- Outer body cover of a robotic lawn mower; white, outdoors in sun and rain for years. 30,000 a year.
- Datum: ground under the middle of the drive axle; x forward, y left, z up, mm.
- Tyres: 240 across, axle at z 120, y 150 to 197 each side.
- Fixed to a housing lid of another plastic by 3.9 mm screws from below. Sockets 8.75 wide, 2.5 deep at (124, ±137, 212): the left round, the right a slot. Flat seats, the far holes slotted, at z 163.5: (184, ±106), (−282, ±126), (−353, ±72).
- Top panel's seam: (130, ±60, 230), (85, ±129, 254), (−3, ±141, 267), (−138, ±160, 234), (−326, ±136, 193), (−371, 0, 189). A camera pod 108 wide fills its front up to x 148.
- Bumper below the nose, top at z 120, sliding 7 back. Tail band below the tail, top at z 142.6.
- Charging window in the nose: 100 × 32, centred at z 144.
- The 11.5 kg mower may be lifted by one side of this cover.

Years of sun on a white surface point to ASA, which keeps its colour without paint. A cover 600 mm long with curved faces is a moulding at this volume. From one end, the melt would run some 800 mm round the top panel's opening, about 270 times the 3 mm wall; gates at nose and tail halve that.

The flanks lean inward toward the top, so the cover leaves the mould upward. Only the charging window needs a slide. The arches have a radius of 129 mm, 9 mm outside the tyres. The hem lies at 122 mm in front, 2 mm above the moving bumper, and at 143 mm behind, 0.4 mm above the tail band.

Eight bosses of 8.6 mm reach down to the lid. The left one at x 124 fits its round socket closely and fixes the position; the slots let the rest follow the shrinkage. The upper edge is notched round the camera pod. Lifted by one side, the cover carries 113 N, and the screw nearest the hand may take nearly all of it. On a rear boss, the 2 mm rib, 19 mm high, then bends with 113 N × 22 mm, about 21 MPa, under half of the 45 MPa or so at which ASA yields.

The part in build123d (millimetres):

```python
"""Shell."""

import functools
import math
from build123d import *

WALL = 3  # the cover's wall
SEAM = 0.4  # gap between neighbouring covers
DRAFT = 1
AXLE_Z = 120
ARCH_R = 129
NOSE_HEM_Z, TAIL_HEM_Z, FOOT_Z = 122, 143, 112  # the shell's lower edge ahead of and behind the wheel; where its loft begins
SHOULDER_R = 5
FACET_X, FACET_Z, FACET_SLOPE = 131, 229, 40  # the top panel's flat front, which carries the pod
LINES = [
    ((219, 0), 0, (208, 0, 165), 8, (140, 0, 231), 0, 9, (62, 0, 282), (42, 0)),
    ((219, 55), 0, (208, 52, 165), 8, (138, 30, 231), 0, 9, (62, 18, 282), (42, 15)),
    ((217, 105), 0, (207, 100, 168), 8, (130, 60, None), 0, 9, (62, 36, 282), (41, 30)),
    ((213, 145), 0, (203, 139, 173), 7, (121, 86, None), 0, 9, (61, 53, 282), (39, 43)),
    ((204, 172), 1, (194, 163, 181), 6, (113, 104, 242), 2, 7, (57, 68, 281), (35, 54)),
    ((187, 189), 2, (178, 180, 193), 5, (101, 118, 247), 3, 5, (50, 81, 280), (28, 63)),
    ((160, 197), 1.5, (153, 190, 207), 4, (85, 129, 254), 3, 3, (39, 91, 279), (18, 70)),
    ((120, 200), 0, (116, 194, 228), 4, (63, 136, 260), 2, 2, (22, 98, 277), (3, 75)),
    ((72, 201), 0, (70, 196, 249), 3, (34, 140, 265), 1, 2, (0, 101, 275), (-17, 78)),
    ((18, 201), 0, (18, 197, 260), 3, (-3, 141, 267), 1, 2, (-30, 102, 272), (-42, 79)),
    ((-38, 201), 0, (-38, 197, 255), 3, (-46, 143, 264), 1, 2, (-66, 102, 268), (-72, 79)),
    ((-92, 200), 0, (-91, 196, 237), 2, (-91, 149, 255), 1, 2, (-106, 102, 263), (-106, 79)),
    ((-141, 195), 0, (-140, 190, 212), 1, (-138, 160, 234), 2, 2, (-146, 102, 258), (-142, 79)),
    ((-190, 183), 0, (-189, 177, 204), 0, (-186, 166, 211), 4, 2, (-186, 102, 252), (-177, 79)),
    ((-240, 170), 0, (-238, 164, 199), 0, (-237, 160, 202), 4, 5, (-224, 101, 247), (-209, 78)),
    ((-288, 158), 0, (-286, 152, 194), 0, (-285, 148, 197), 3, 11, (-260, 98, 242), (-238, 76)),
    ((-331, 146), 0, (-328, 140, 190), 0, (-326, 136, 193), 2, 19, (-293, 90, 238), (-263, 70)),
    ((-357, 129), 0, (-352, 124, 188), 0, (-349, 121, 191), 1, 19, (-305, 78, 236), (-274, 61)),
    ((-373, 103), 0, (-367, 100, 187), 0, (-363, 98, 190), 1, 19, (-313, 62, 235), (-280, 48)),
    ((-380, 56), 0, (-374, 55, 186), 0, (-370, 54, 189), 1, 18, (-316, 33, 234), (-283, 26)),
    ((-381, 0), 0, (-375, 0, 186), 0, (-371, 0, 189), 1, 18, (-317, 0, 234), (-284, 0)),
]
CREASES = (3, 16, 18)  # rows at which the top panel has a corner
PORT_W, PORT_H, PORT_Z = 100, 32, 144  # charging recess in the nose
POD_NOSE = (154, 273)
POD_FACE_TILT = 8
POD_HALF = 54
POD_R = 7
LENS_Z = 255
PILOT = 3.1
BOSS = 8.6
TUB_WALL = 3.5
RIM_Z = 160
LID_FLANGE_Z = RIM_Z + TUB_WALL
SHELL_NOSE_SCREW, SHELL_TOWER, SHELL_TAIL_SCREWS = (184, 106, 180), (124, 137, 212), [(-282, 126, -90), (-353, 72, 0)]
PORT_BACK_X = 199
UP = Vector(0, 0, 1)


def tan(degrees):
    return math.tan(math.radians(degrees))


def polar(r, degrees, at=(0, 0)):
    return at[0] + r * math.cos(math.radians(degrees)), at[1] + r * math.sin(math.radians(degrees))


def both_sides(rows):
    """Each row (x, y, ...) on the left and on the right."""
    return [(x, side * y, *rest) for x, y, *rest in rows for side in ((1, -1) if y else (1,))]


def post(at, d, root, tip, draft=DRAFT):
    """A drafted round along z, d across at its tip and wider toward its root."""
    plane, h = Plane((at[0], at[1], root), z_dir=(0, 0, tip - root)), abs(tip - root)
    return Solid.make_cone(d / 2 + h * tan(draft), d / 2, h, plane) if draft else Solid.make_cylinder(d / 2, h, plane)


def lead_in(at, d, mouth, way, size=0.5):
    """The chamfer at the mouth of a hole that runs along way (1: up)."""
    return post(at, d - 0.2, mouth - way * 0.1, mouth + way * (size + 0.1), 45)


def pilots(places, mouth, deep, d=PILOT):
    """Chamfered holes, d across at the mouth: drafted where a screw forms its thread, straight where they are seats."""
    way, draft = 1 if deep > 0 else -1, 0.5 if d <= PILOT else 0
    return [post(at, d - 2 * abs(deep) * tan(draft), mouth - way * 0.1, mouth + deep, draft).fuse(lead_in(at, d, mouth, way, 0.5 if d > 3 else 0.3)) for at in places]


def outline(points, radius, z=0.0, inset=0.0):
    """A convex polygon (counter-clockwise) with round corners, moved in by inset."""
    corners = [Vector(x, y, z) for x, y in points]
    ways = [(b - a).normalized() for a, b in zip(corners, corners[1:] + corners[:1])]
    r, arcs = max(radius - inset, 0.4), []
    for k, corner in enumerate(corners):
        n0, n1 = UP.cross(ways[k - 1]), UP.cross(ways[k])
        centre = corner + (n0 + n1) * ((r + inset) / (1 + n0.dot(n1)))
        arcs.append([centre - n.normalized() * r for n in (n0, n0 + n1, n1)])
    return Wire([e for a, b in zip(arcs, arcs[1:] + arcs[:1]) for e in (Edge.make_three_point_arc(*a), Edge.make_line(a[2], b[0]))])


def rectangle(at, length, width):
    return [(at[0] + i * length / 2, at[1] + j * width / 2) for i, j in ((1, -1), (1, 1), (-1, 1), (-1, -1))]


def block(points, radius, root, tip, draft=DRAFT, inset=0.0):
    """A drafted prism on a rounded polygon, at size at its root and narrower toward its tip."""
    if not draft:
        return Solid.extrude(Face(outline(points, radius, root, inset)), (0, 0, tip - root))
    return Solid.make_loft([outline(points, radius, root, inset), outline(points, radius, tip, inset + abs(tip - root) * tan(draft))], ruled=True)


def rib(a, b, t, root, tip, draft=0.5):
    """A drafted rib from a to b, t thick at its tip."""
    length, h = math.dist(a[:2], b[:2]), abs(tip - root)
    grow = h * tan(draft)
    with BuildPart() as wedge:
        with BuildSketch(Plane.XY.offset(root)):
            Rectangle(length + 2 * grow, t + 2 * grow)
        with BuildSketch(Plane.XY.offset(tip)):
            Rectangle(length, t)
        loft(ruled=True)
    return wedge.part.solid().rotate(Axis.Z, math.degrees(math.atan2(b[1] - a[1], b[0] - a[0]))).translate(((a[0] + b[0]) / 2, (a[1] + b[1]) / 2, 0))


def ring(half, creased=False):
    """The closed feature line through the left half's points and their mirror images, as six splines."""
    points = half + [Vector(p.X, -p.Y, p.Z) for p in half[-2:0:-1]]
    n = len(points)
    breaks = [-CREASES[0], *CREASES, *(n - k for k in CREASES[::-1])]
    heading = lambda k: (points[(k + 1) % n] - points[k - 1]) / 2
    return Wire([Edge.make_spline([points[k % n] for k in range(a, b + 1)], None if creased else [heading(a % n), heading(b % n)], parameters=list(range(b - a + 1)), scale=False) for a, b in zip(breaks, breaks[1:])])


def skinned(*bands, caps=()):
    """A solid whose faces are lofted through each band of rings; caps: flat rings that close it."""
    faces = [f for band in bands for f in Shell.make_loft(band, ruled=len(band) == 2).faces()]
    return Solid(Shell(faces + [Face(cap) for cap in caps]))


def along(half):
    """The heading of a feature line at each of its points."""
    points = [Vector(half[1].X, -half[1].Y, half[1].Z), *half, Vector(half[-2].X, -half[-2].Y, half[-2].Z)]
    return [((b - p).normalized() + (p - a).normalized()).normalized() for a, p, b in zip(points, points[1:], points[2:])]


def shifted(half, inward=0.0, up=0.0):
    """A feature line moved inward in plan and upward; either may be a list, one for each point."""
    each = lambda v: v if isinstance(v, list) else [v] * len(half)
    return [p + UP.cross(t).normalized() * i + UP * u for p, t, i, u in zip(half, along(half), each(inward), each(up))]


def level(half, z):
    return [Vector(p.X, p.Y, z) for p in half]


def between(a, b, bulge=None):
    """The line midway from a to b, standing out from their chord by bulge."""
    middle = [(p + q) / 2 for p, q in zip(a, b)]
    return [m + t.cross(q - p).normalized() * h for m, t, p, q, h in zip(middle, along(middle), a, b, bulge or [0] * len(a))]


def beneath(half, a, b, wall):
    """The line that lies one wall below half, on the surface that runs from a to b."""
    return [p - UP * (wall / max(abs(t.cross(v - u).normalized().Z), 0.62)) for p, t, u, v in zip(half, along(half), a, b)]


def toward(a, b, distance):
    return [p + (q - p).normalized() * min(distance, 0.35 * (q - p).length) for p, q in zip(a, b)]


def blend(before, corner, after, radius):
    """Three lines that round the crease at corner."""
    a, b = toward(corner, before, radius), toward(corner, after, radius)
    return a, [(p + q) / 4 + c / 2 for p, c, q in zip(a, corner, b)], b


def facet_z(x):
    return FACET_Z + (FACET_X - x) * tan(FACET_SLOPE)


POD_FACE = Plane((POD_NOSE[0] - (POD_NOSE[1] - LENS_Z) * tan(POD_FACE_TILT), 0, LENS_Z), x_dir=(0, 1, 0), z_dir=(1, 0, -tan(POD_FACE_TILT)))
HEM = [Vector(*row[0], NOSE_HEM_Z if row[0][0] > 0 else TAIL_HEM_Z) for row in LINES]
SHOULDER = [Vector(row[2]) for row in LINES]
EDGE = [Vector(x, y, z or facet_z(x)) for x, y, z in (row[4] for row in LINES)]


def spread(half, z=None, factor=3.0):
    """A feature line scaled in plan about the middle of the body."""
    return [Vector(-80 + (p.X + 80) * factor, p.Y * factor, p.Z if z is None else z) for p in half]


def screw_boss(at, seat, top, body, size=(BOSS, PILOT)):
    """A boss that hangs from a cover down to seat, and its pilot hole; body is what lies under the cover's mid-wall."""
    under = min(p.Z for p, _ in body.find_intersection_points(Axis((at[0], at[1], 0), UP)) if p.Z > seat)
    return post(at, size[0], top, seat, 0.5) & body, pilots([at], seat, under - 2 - seat, size[1])[0]


def add_bosses(places, body, size=(BOSS, PILOT)):
    bosses, pilots = zip(*(screw_boss(p, p[2], 300, body, size) for p in places))
    add([s for boss in bosses for s in boss.solids()])
    add(pilots, mode=Mode.SUBTRACT)


def add_within(solids, body):
    add([s for solid in solids for s in (solid & body).solids()])


def shell_lines(depth):
    """Foot, flank, shoulder, crown and edge of the shell, depth below its outer face."""
    foot = [h + (h - s) * ((h.Z - FOOT_Z) / (s.Z - h.Z)) for h, s in zip(HEM, SHOULDER)]
    flank = between(foot, SHOULDER, [-row[1] for row in LINES])
    crown = between(SHOULDER, EDGE, [row[3] for row in LINES])
    if not depth:
        return foot, flank, SHOULDER, crown, EDGE
    shoulder = shifted(SHOULDER, depth, [-depth * (0.8 if (e - s).length > 20 else 1.2) for s, e in zip(SHOULDER, EDGE)])
    edge = shifted(EDGE, -0.07 * depth, [b.Z - e.Z for b, e in zip(beneath(EDGE, crown, EDGE, depth), EDGE)])
    return shifted(foot, depth), shifted(flank, depth), shoulder, between(shoulder, edge, [row[3] for row in LINES]), edge


@functools.cache
def shell_body():
    """All that lies under the shell's mid-wall."""
    foot, flank, shoulder, crown, edge = shell_lines(WALL * 0.6)
    rings = [ring(level(foot, FOOT_Z - 4)), ring(flank), ring(shoulder), ring(crown), ring(shifted(edge, 0.6), True), ring(spread(edge, 230, 0.3), True)]
    return skinned(rings[:3], rings[2:5], rings[4:], caps=[rings[0], rings[-1]])


@functools.cache
def hem_cut(lift=0.0):
    """What lies below the shell's hem and inside its wheel arches."""
    with BuildPart() as cut:
        with BuildSketch(Plane.XZ) as side:
            Polygon((-600, 0), (500, 0), (500, NOSE_HEM_Z + lift), (0, NOSE_HEM_Z + lift), (0, TAIL_HEM_Z + lift), (-600, TAIL_HEM_Z + lift), align=None)
            with Locations((0, AXLE_Z)):
                Circle(ARCH_R + lift)
            fillet([v for v in side.vertices() if abs(v.X - ARCH_R) < 1], 9 - lift)
        extrude(amount=400, both=True)
    return cut.part.solid()


def port_window():
    with BuildPart() as window:
        with BuildSketch(Plane.YZ.offset(PORT_BACK_X + 4)):
            with Locations((0, PORT_Z)):
                RectangleRounded(PORT_W - 0.5, PORT_H - 0.5, 5)
        with BuildSketch(Plane.YZ.offset(PORT_BACK_X + 84)):
            with Locations((0, PORT_Z)):
                RectangleRounded(PORT_W + 5, PORT_H + 5, 7.75)
        loft()
    return window.part.solid()


def pod_notch(gap, z0, z1):
    """The outline of the pod's foot where the shell closes round it."""
    front = POD_FACE.origin.X - (LENS_Z - FACET_Z) * tan(POD_FACE_TILT) + 0.4
    return block(rectangle((front - 15, 0), 30, 2 * POD_HALF), POD_R - 2, z0, z1, 0, -gap)


def shell_opening(floor, inset=0.0):
    """The room that stands upright inside the shell's upper edge."""
    rings = [ring(level(shifted(EDGE, inset - 0.1), z), True) for z in (floor, 300)]
    return skinned(rings, caps=rings)


def screw_places(rows):
    return [(x, side * y, side * way) for x, y, way in rows for side in ((1, -1) if y else (1,))]


foot, flank, shoulder, crown, edge = shell_lines(0)
rounded = [ring(line) for line in blend(flank, shoulder, crown, SHOULDER_R)]
inner = [ring(line, k == 4) for k, line in enumerate(shell_lines(WALL))]
foot, edge, body = ring(foot), ring(edge, True), shell_body()
with BuildPart() as shell:
    add(skinned([foot, ring(flank), rounded[0]], rounded, [rounded[2], ring(crown), edge], [edge, inner[4]], inner[:1:-1], inner[2::-1], [inner[0], foot]))
    add([hem_cut(), port_window(), pod_notch(SEAM, 205, 250)], mode=Mode.SUBTRACT)
    # Bosses, the ribs that tie the rear ones to the wall, and four ribs that stiffen the nose
    add_bosses(both_sides([(*SHELL_NOSE_SCREW[:2], LID_FLANGE_Z), SHELL_TOWER]), body)
    for x, y, way in screw_places(SHELL_TAIL_SCREWS):
        web = rib(polar(3, way + 180, (x, y)), polar(45, way + 180, (x, y)), 2, LID_FLANGE_Z + 45, LID_FLANGE_Z + 2)
        add_within([web - shell_opening(LID_FLANGE_Z + 21)], body)
        add(post((x, y), BOSS, LID_FLANGE_Z + 21, LID_FLANGE_Z, 0.5))
        add(pilots([(x, y)], LID_FLANGE_Z, 18), mode=Mode.SUBTRACT)
    add_within([rib((198, y), (222, y), 1.5, 200, 150) for y in (-128, -92, 92, 128)], body)

result = shell.part
```
